- Closes the rear of a small servo motor and carries its rear bearing.
- Datum: the housing's rear face; distances run rearward.
- Housing: bore 50.04 mm, outside 62 mm, three M3 threads on a 56 mm circle.
- Bearing: 20 × 32 × 7 mm, from −2 to 5 mm. It must slide along the axis, as the front bearing locates the shaft.
- A wave spring behind it is 1.5 mm high when fitted and presses with 30 N.
- The 20 mm shaft runs on through, at up to 5,500 rpm.
- A brake of 61 mm diameter lies flat against the rear, at 8 mm, on the same three screws.
- Three motor leads pass rearward, 21 mm off the axis.
- 180 a year.

Everything that matters here is round and has to run true to the housing, so the shield is turned from 6061-T6. The spigot and the bearing seat are cut in one chucking.

The spigot is 50.02 mm across and 3 mm long, a close fit in the housing. The seat is 32.01 mm, which lets the outer ring slide as the shaft warms up. It is 9.5 mm deep: 7 for the bearing, 1.5 for the spring and 1 free at the mouth.

A floor of 1.5 mm takes the spring's 30 N. Its 25 mm bore clears the shaft by 2.5 mm all round.

The 8 mm flange is 61.6 mm across, just inside the housing's outline. Three 3.4 mm holes let the brake's screws through, and one of 4.5 mm takes the leads. The part stays bare: an anodic film of 10 µm would narrow the seat by about 0.01 mm, which is all the play that the bearing has to slide.

The part in build123d (millimetres):

```python
"""End shield. The housing's rear face lies at z = -36, and rearward is -z."""

import math
from build123d import *

CLEAR = {3: 3.4, 4: 4.5, 5: 5.5, 6: 6.6, 8: 9, 10: 11, 12: 13.5}  # ISO 273
BEARINGS = {"3004": (20, 27, 42, 16), "6004": (20, 27, 42, 12), "6006": (30, 38, 55, 13), "6804": (20, 23.8, 32, 7), "6805": (25, 28.8, 37, 7),
            "NUP204": (20, 30, 47, 14), "NUP205": (25, 35, 52, 15)}
LEAD_IN = 0.5
CARTRIDGE_D = 62
CARTRIDGE_PCD = 56
STATOR_D = 50
LEAD_RADIUS = 21
HOUSING_END = -36
SHIELD_END = -44
REAR_BEARING = -41
WAVE_FITTED = 1.5
UP = (0, 0, 1)
CUT = Mode.SUBTRACT
ORIGIN = [(0, 0)]


def polar(radius, angle, about=(0, 0)):
    return (about[0] + radius * math.cos(math.radians(angle)), about[1] + radius * math.sin(math.radians(angle)))


def heading(a, b):
    return math.degrees(math.atan2(b[1] - a[1], b[0] - a[0]))


def ring(pcd, count, start=0, about=(0, 0)):
    return [polar(pcd / 2, start + 360 * k / count, about) for k in range(count)]


def at_z(z, points=ORIGIN):
    return [(x, y, z) for x, y in points]


def corners(*points):
    with BuildSketch() as sketch:
        with BuildLine():
            Polyline(*points, close=True)
        make_face()
    return sketch.sketch


def facing(points, out):
    return [Plane(origin=point, z_dir=out).location for point in points]


def holes(points, out, d, depth, sink=0):
    """Holes from points on a face that looks along out; sink is the depth of a 90 degree countersink."""
    with Locations(*facing(points, out)):
        Cylinder(d / 2, depth, align=(Align.CENTER, Align.CENTER, Align.MAX), mode=CUT)
        if sink:
            Cone(d / 2, d / 2 + sink, sink, align=(Align.CENTER, Align.CENTER, Align.MAX), mode=CUT)


def turned(*profile, mode=Mode.ADD):
    """Revolves (diameter, z) corners about Z; a third number chamfers that corner."""
    flat = [(c[0] / 2, c[1]) for c in profile]
    points = []
    for k, corner in enumerate(profile):
        neighbours = (flat[k - 1], flat[(k + 1) % len(flat)])
        points += [polar(corner[2], heading(flat[k], n), flat[k]) for n in neighbours] if len(corner) > 2 else [flat[k]]
    revolve(Plane.XZ * corners(*points), Axis.Z, mode=mode)


def cartridge_holes(top, depth):
    holes(at_z(top, ring(CARTRIDGE_PCD, 3, 30)), UP, CLEAR[3], depth)
    holes([(0, LEAD_RADIUS, top)], UP, 4.5, depth)  # for the stator's leads


seat, floor = BEARINGS["6804"][2] + 0.01, REAR_BEARING - WAVE_FITTED
with BuildPart() as shield:
    turned((seat, HOUSING_END + 3, LEAD_IN), (STATOR_D + 0.02, HOUSING_END + 3, LEAD_IN), (STATOR_D + 0.02, HOUSING_END), (CARTRIDGE_D - 0.4, HOUSING_END),
           (CARTRIDGE_D - 0.4, SHIELD_END), (25, SHIELD_END), (25, floor), (seat, floor))
    cartridge_holes(HOUSING_END + 3, 11)

result = shield.part
```
